- Middle layer of a plug-in sensor module. It closes the tops of the magnet pockets in the foot below and passes a wire from each magnet to the layer above.
- Datum: module centre; x forward, y left.
- Foot: 3 mm thick, with room for four 6 mm magnets at (±5, ±5). Each wire is up to 1.2 thick.
- Layer above: bonded on. In some modules two M3 studs stick out 2 mm below it, at (0, ±6.3).
- Foot and this layer enter a socket 25 square and 6 deep, whose front right corner is cut by 5.5. Pupils may tilt the module as they pull it out.
- The magnets pull down with 1.9 N each, three to a module.
- Pupils should see the wires.
- 1,500 a year, one pattern for all modules.

Tilting sets the width. With the foot, the module is 6 high inside a 25 socket. At 23.6 square its diagonal in section is √(23.6² + 6²) = 24.35, which passes; 24.4 square would give 25.1 and could wedge. The front right corner is cut by 5.5 to match the socket.

It is laser-cut from 3 mm clear acrylic, so the wires show and all modules share one pattern without a tool. The thickness swallows the 2 mm studs with 1 mm to spare.

Four 3 mm holes at (±5, ±5) pass the wires. They are half the magnets' diameter, so a magnet can't be pushed up through the plate. Two 3.4 holes at (0, ±6.3) clear the studs and stay empty in the other modules. Nearly 2 mm of acrylic remains between them and the wire holes.

The left, rear and right edges each have a notch 10 wide and 2.1 deep. The corners are rounded to 1.

The model, in build123d:

```python
"""Wire plate. Covers the magnets and passes a wire to each."""

from build123d import *

SIDES = (1, -1)  # left, right
SHEET = 3
M3_CLEAR = 3.4
MODULE_W = 24.4
KEY_CUT = 5.5
FOOT_W = 23.6  # foot and wire plate, 6 high, measure 24.4 across corners in section: they tilt in the socket without wedging
MODULE_R = 1
PAD_PITCH = 10
EDGE_NOTCH_W, EDGE_NOTCH_DEPTH = 10, 2.5
WIRE_HOLE = 3
LIGHT_POST_Y = 6.3


def both(*points):
    """Each point and its mirror image about the centre line."""
    return list(dict.fromkeys((x, s * y + 0.0) for x, y in points for s in SIDES))


def grid(nx, ny, dx, dy, at=(0, 0)):
    return [(at[0] + (i - (nx - 1) / 2) * dx, at[1] + (j - (ny - 1) / 2) * dy) for j in range(ny) for i in range(nx)]


def pads(at=(0, 0)):
    """A socket's contacts: rear right (+5 V), front right (signal), rear left (switched line), front left (ground)."""
    return grid(2, 2, PAD_PITCH, PAD_PITCH, at)


LIGHT_POSTS = both((0, LIGHT_POST_Y))


def discs(points, d):
    with BuildSketch() as s:
        with Locations(*points):
            Circle(d / 2)
    return s.sketch


def keyed_squares(points, width=MODULE_W, radius=MODULE_R):
    """A module's outline: a square whose front right corner is cut off, so that it fits one way only."""
    h = width / 2
    with BuildSketch() as s:
        with Locations(*points):
            Polygon((-h, -h), (h - KEY_CUT, -h), (h, KEY_CUT - h), (h, h), (-h, h), align=None)
        fillet(s.vertices(), radius)
    return s.sketch


def edge_notches(points):
    """A notch in a module's left, rear and right edge."""
    with BuildSketch() as s:
        with Locations(*points), PolarLocations(MODULE_W / 2, 3, 90, 270):
            Rectangle(2 * EDGE_NOTCH_DEPTH, EDGE_NOTCH_W)
    return s.sketch


with BuildPart() as p:
    with BuildSketch():
        add(keyed_squares([(0, 0)], FOOT_W))
        add(edge_notches([(0, 0)]), mode=Mode.SUBTRACT)
        add(discs(pads(), WIRE_HOLE), mode=Mode.SUBTRACT)
        add(discs(LIGHT_POSTS, M3_CLEAR), mode=Mode.SUBTRACT)
    extrude(amount=SHEET)

result = p.part
```
